Behind each microphone inlet of a talking device, a dust mesh has to be fixed and sound kept from leaking sideways. The positions below lie on one line, measured outward from the centre of the mesh's recess.
- Recess: 4.9 mm square, 0.2 mm deep, shared with a mesh 4.6 mm square and 0.1 mm thick that lies behind this part.
- Inlet in front: 2 x 1.5 mm, centred at -0.8.
- Rubber seal behind: bore 2.1 mm, centred at +0.65; its sealing face begins at -1.2.
- A foam gasket ends at -1.45. The joint between foam and seal must be closed off from the inlet.
- The microphone's own port is 0.5 mm across, and the passage must stay clearly larger.
- Indoor use; 100,000 a year.

Only 0.1 mm of depth is left once the mesh is in, so this is a film: black PET with adhesive on both faces, which also fixes the mesh. A steel-rule die cuts the outline and punches the hole in one blow.

The outline is the mesh's own 4.6 mm square with 0.5 mm corners, leaving 0.15 mm a side in the recess.

The inlet lies partly over the joint between foam and seal. A central hole of 1.6 mm starts at -0.8, so the film covers that joint and still overlaps the seal's face by 0.4 mm. Inlet, hole and bore overlap in an opening of about 0.7 mm², more than three times the microphone port's 0.2 mm². A central hole also means that the piece cannot be fitted the wrong way round.

The part in FreeCAD (millimetres):

```python
"""Mesh rim."""

import FreeCAD as App
import Part
from FreeCAD import Vector

DIE_R = 0.5
MESH_W = 4.6
MESH_RIM_T = 0.1
SOUND_HOLE_D = 1.6


def die_cut(thickness, outline):
    width, height = outline
    piece = Part.makeBox(width, height, thickness, Vector(-width / 2, -height / 2, 0))
    corners = [e for e in piece.Edges if abs(e.tangentAt(e.FirstParameter).z) > 0.9]
    return piece.makeFillet(DIE_R, corners)


# Black adhesive film, open only within the seal's outline: it closes the joint between seal and gasket
rim = die_cut(MESH_RIM_T, (MESH_W, MESH_W))
rim = rim.cut(Part.makeCylinder(SOUND_HOLE_D / 2, MESH_RIM_T + 2, Vector(0, 0, -1)))

result = rim
Part.show(result)
```
